- Upper bearing of a camera dolly's leg, which is swung by hand now and then and locked in between.
- Datum: the leg's top face, round-ended and 76 mm wide.
- On it stands an aluminium spigot, 60 mm in diameter and 9 mm high.
- The deck's underside is 2 mm above the datum. It has a 66.2 mm recess, 7.9 mm deep, around the spigot.
- A second bearing supports the leg about 75 mm lower.
- Load: up to 1.6 kN upward at the wheel, 191 mm from the pivot.
- The leg should swing without grease and without metal rubbing on metal, and with little end play.
- Yearly number: 160. Dry studios.

The wheel load both lifts the leg and tips it. Tipping gives 1,600 x 191 / 75 = 4.1 kN sideways at the spigot; lifting presses the leg against the deck. One flanged ring takes both.

Acetal runs dry on aluminium, and the movement is slow and rare. Over 60 x 7.4 mm the side load is about 9 MPa, which acetal bears at rest.

The body is 66.2 mm outside, to sit in the recess without play, and 60.1 mm inside, so the spigot turns with 0.1 mm. It ends level with the spigot. With the flange pressed up against the deck it is still 0.5 mm short of the recess's bottom, so the thrust goes through the flange only.

The flange is 74 mm in diameter, nearly the width of the leg, and 1.6 mm thick. In the 2 mm gap that leaves 0.4 mm of end play. The ring is turned from bar, with small chamfers to lead it in.

The part in CadQuery (millimetres):

```python
"""Pivot ring. Plain bearing between the leg's spigot and the deck."""

import cadquery as cq

LEAD_IN = 0.5
LEG_W = 76
SPIGOT_D = 60
SPIGOT_H = 9
RING_D = 66
RING_FLANGE = 1.6

result = (
    cq.Workplane("XY")
    .circle((LEG_W - 2) / 2)
    .extrude(RING_FLANGE)
    .faces("|Z")
    .edges()
    .chamfer(LEAD_IN)
    .faces(">Z")
    .workplane()
    .circle((RING_D + 0.2) / 2)
    .extrude(SPIGOT_H - RING_FLANGE)
    .faces(">Z")
    .edges()
    .chamfer(LEAD_IN)
    .faces(">Z")
    .workplane()
    .hole(SPIGOT_D + 0.1)
    .edges(cq.selectors.RadiusNthSelector(0))
    .chamfer(LEAD_IN)
)
```
